In the cheek of a robot's wrist two short shafts pass the last axis's drive between mitre gears and spur gears. One design serves both places.

Distances run along the shaft from the mitre gears' apex.

- Mitre gear: bore 15 mm, from 16 to 32 mm, shim included. Its teeth, on a 16.8 mm mean radius, are centred at 16.8 mm.
- Ball bearings, 15 x 32 x 9, at 32 to 41 and 91 to 100 mm.
- Spur gear: bore 15 mm, from 100 to 126 mm. Its teeth, on a 26 mm pitch radius, are centred at 117 mm.
- Both gears have keyways for 5 x 5 x 14 keys with square ends. Each gear must be clamped against the bearing beside it.
- The sleeve round the shaft has a 28 mm bore.

Torque is 14 N m, 35 at peak, in both directions, at up to 2,750 rpm in grease. We need 2,000 a year.

Gears and bearings all have 15 mm bores, so the ends are 15 mm with 0.01 mm added for a tight inner ring. Between the bearings the shaft is 20 mm, exactly 50 mm long. Its shoulders locate both rings and stay well clear of the 28 mm sleeve.

I turn it from ground C45 bar. It runs from 16.5 to 125.5 mm, so each gear stands 0.5 mm proud. An M6 screw and washer in each end can then clamp gear, shim and bearing against the shoulder.

The mitre gear's hub is barely longer than its key. The keyseats therefore run out at the shaft's ends, and the square key bears over its full 14 mm.

At peak the spur teeth push with 1.43 kN, 21.5 mm from the bearing's middle, which bends the shaft with 93 MPa. Behind the 3 mm deep keyseat, taken as a 12 mm core, 35 N m gives 103 MPa in shear. The mitre teeth bend the shaft harder: 2.08 kN, 19.7 mm from the other bearing's middle, makes 124 MPa. The keyseat on that side ends at 33 mm. There the 12 mm core sees 198 MPa in bending along with the 103 in shear, together 267 MPa. Normalised C45 yields at 305 MPa, so it carries the peak; at 14 N m all these stresses fall to 40%.

The model, in CadQuery:

```python
"""Cross shaft. It lies along z; z = 0 is its end in the mitre gear, 16.5 mm from the mitre gears' apex."""

import math
import cadquery as cq

LEAD_IN = 0.5  # chamfer on seats, spigots and shaft ends
K5 = 0.01
DRILL_POINT = 140
KEY_W, KEY_L, KEY_SHAFT_DEPTH = 5, 14, 3  # DIN 6885 B, with square ends
OPEN_SEAT_L = KEY_L + KEY_W  # runs out at a shaft's end, for a key with square ends
SEAT_D = 15
SHAFT_L = 109
COLLAR_D, COLLAR_Z, COLLAR_L = 20, 24.5, 50
THREAD_D, PITCH, THREAD_DEPTH = 6, 1, 12


def point_of(d):
    """The height of a drill's point."""
    return d / 2 / math.tan(math.radians(DRILL_POINT / 2))


collar = (
    cq.Workplane("XY", origin=(0, 0, COLLAR_Z))
    .circle(COLLAR_D / 2)
    .extrude(COLLAR_L)
    .faces("<Z or >Z")
    .edges()
    .chamfer(LEAD_IN)
)
blank = (
    cq.Workplane("XY")
    .circle((SEAT_D + K5) / 2)
    .extrude(SHAFT_L)
    .faces("<Z or >Z")
    .edges()
    .chamfer(LEAD_IN)
    .union(collar)
)

keyseats = (
    cq.Workplane("YZ", origin=(SEAT_D / 2 - KEY_SHAFT_DEPTH, 0, 0))
    .pushPoints([(0, KEY_L / 2), (0, SHAFT_L - KEY_L / 2)])
    .slot2D(OPEN_SEAT_L, KEY_W, 90)
    .extrude(KEY_SHAFT_DEPTH + 1)
)

core, drilled = (THREAD_D - PITCH) / 2, THREAD_DEPTH + 2 * PITCH
tapped = (
    cq.Workplane("XZ")
    .polyline([
        (0, -1),
        (THREAD_D / 2, -1),
        (THREAD_D / 2, THREAD_DEPTH),
        (core, THREAD_DEPTH),
        (core, drilled),
        (0, drilled + point_of(2 * core)),
    ])
    .close()
    .revolve(360, (0, 0, 0), (0, 1, 0))
)

result = (
    blank
    .cut(keyseats)
    .cut(tapped)
    .cut(tapped.mirror("XY", (0, 0, SHAFT_L / 2)))
)
```
